Two mirrored shells make up the rounded keel under each fin of a drone; this is one of the pair, and each aircraft has two keels. At the top it meets the fin's skin on a symmetrical aerofoil of 697 mm chord, 15 % thick. A flat rib with four round windows stands inside that end, so the keel is open to the fin above, where rain can get in round the rudder's hinges. The keel may hang at most 200 mm below the joint. It should sweep back and fade out smoothly, with no flat underside. In a side gust the pair shares about 130 N. Sun, rain and grit from the wheels are normal, and weight this far aft has to be balanced in the nose. 48 a year.

The light load and the doubly curved shape suit a formed sheet: ASA for the weather, 1 mm thick for the weight.

I split the keel on its middle plane, so each half is a shallow dish that draws straight off the tool. At the joint it is about 52 mm deep, half of the fin's 15 % thickness. Lower down, an arc of 329 mm radius takes over and brings the surface to the middle plane 182 mm below the joint. That closes the underside without a separate cap and stays inside the 200 mm.

The leading edge runs 152 mm back in the first 110 mm, while the chord shrinks from 697 to 465. The router trims the rim 0.075 mm short of the middle plane and of the fin's joint, which leaves a thin glue seam on both.

Rain that gets into the fin runs down through the rib's windows, and without a drain it would stay in the keel, which can hold over 3 litres. That is 3 kg at the tail. So the shell has a 5 mm hole, 8 mm above the middle of its bottom edge: low enough to leave only a spoonful, and clear of the glue seam. The other shell has the same hole, so the keel still drains if grit blocks one.

The model, in build123d:

```python
"""Keel shell L, lying on its side: in the result -x runs down from the fin's joint, y aft and z out from the middle plane."""

import math
from collections import namedtuple
from functools import cache
from build123d import *

Panel = namedtuple("Panel", "rows camber wall")  # rows: station along the span, leading edge, chord
SEAM = 0.075
THICK = 0.15
FOIL_STEPS = 24
KEEL_PANEL, KEEL_ROUND = Panel(((0, 0, 697), (110, 152, 465), (190, 262, 250)), 0, 1), (0, 182, 55)
DRAIN_D, DRAIN_UP = 5, 8  # the drain hole, and how far its middle is above the bottom edge


def steps(first, last, count):
    return [first + (last - first) * k / count for k in range(count + 1)]


def curve(points):
    return Edge.make_spline(points, parameters=list(range(len(points))))


def lines(*points):
    return [Edge.make_line(a, b) for a, b in zip(points, points[1:])]


def polygon(*points):
    face = Face(Wire.make_polygon(points))
    return face if face.normal_at().Z > 0 else -face


def window(x0, x1, y0, y1, radius=0):
    face = polygon((x0, y0), (x1, y0), (x1, y1), (x0, y1))
    return face.fillet_2d(radius, face.vertices()) if radius else face


Z = Vector(0, 0, 1)
ALONG_Y = Rot(-90, 0, 0)
FAR = 6000


def planform(panel, x):
    """Leading edge and chord at a station."""
    shares = [math.prod((x - other[0]) / (row[0] - other[0]) for other in panel.rows if other != row) for row in panel.rows]
    return [sum(share * row[k] for share, row in zip(shares, panel.rows)) for k in (1, 2)]


def skin_point(panel, x, run, side, depth=0, lean=Vector()):
    """A point depth under the upper (1) or lower (-1) face; run goes from 0 at the nose to 1 at the tail. lean: half a rib's thickness."""
    def surface(x, run):
        (lead, chord), s = planform(panel, x), run * run
        half = 5 * THICK * (0.2969 * run - 0.126 * s - 0.3516 * s ** 2 + 0.2843 * s ** 3 - 0.1036 * s ** 4)
        return Vector(x, lead + s * chord, (panel.camber * s * (1 - s) * (1 - 0.55 * s) + side * half) * chord)

    here = surface(x, run)
    normal = (surface(x + 0.1, run) - here).cross(surface(x, run + 0.00001) - here).normalized() * side
    flat = Vector(0, normal.Y, normal.Z)
    return here - flat * ((depth + abs(normal.dot(lean))) / flat.dot(flat))


def half_foil(panel, side, depth, first, last, closed=None):
    """All that lies depth under one face of a panel, carried on past the chord plane. closed: the arc that rounds its tip."""
    sections = []
    for x in steps(first, last, 6):
        points = [skin_point(panel, x, run, side, depth) for run in steps(0, 1.02, FOIL_STEPS)]
        sections.append(Wire([curve(points), *lines(points[-1], (x, points[-1].Y + 1, -20 * side), (x, points[0].Y - 2, -20 * side), points[0])]))
    with BuildPart() as body:
        add(Solid.make_loft(sections))
        if closed:
            crown, run, high = closed
            radius = (run ** 2 + high ** 2) / (2 * high)
            with Locations(Pos(crown, 0, side * (high - radius)) * ALONG_Y):
                Cylinder(radius - depth, FAR, mode=Mode.INTERSECT)
    return body.part


def skin_section(panel, x, side):
    outer, inner = ([skin_point(panel, x, run, side, depth) for run in steps(0, 1.02, FOIL_STEPS)] for depth in (0, panel.wall))
    return Wire([curve(outer), *lines(outer[-1], inner[-1]), curve(inner[::-1]), *lines(inner[0], outer[0])])


def foil_skin(panel, side, outline, closed=None):
    """One formed skin, trimmed to an outline seen from above."""
    size = outline.bounding_box()
    first, last = size.min.X - 4, size.max.X + 4
    with BuildPart() as part:
        if closed:
            add(half_foil(panel, side, 0, first, last, closed))
        else:
            add(Solid.make_loft([skin_section(panel, x, side) for x in steps(first, last, 3)]))
        extrude(Pos(0, 0, side * SEAM) * outline, 200, dir=Z * side, mode=Mode.INTERSECT)
        if closed:
            add(half_foil(panel, side, panel.wall, first, last, closed), mode=Mode.SUBTRACT)
    return part.part


def cap_outline(panel):
    return window(panel.rows[0][0] + SEAM, panel.rows[-1][0] - 4, -10, 1000)


@cache
def make_keel_shell_r():
    bottom = KEEL_ROUND[1]
    lead, chord = planform(KEEL_PANEL, bottom)
    with BuildPart() as part:
        add(foil_skin(KEEL_PANEL, 1, cap_outline(KEEL_PANEL), KEEL_ROUND))
        with Locations((bottom - DRAIN_UP, lead + chord / 2)):  # it lets out the rain that comes down from the fin
            Cylinder(DRAIN_D / 2, FAR, mode=Mode.SUBTRACT)
    return part.part


result = mirror(make_keel_shell_r(), Plane.YZ)
```
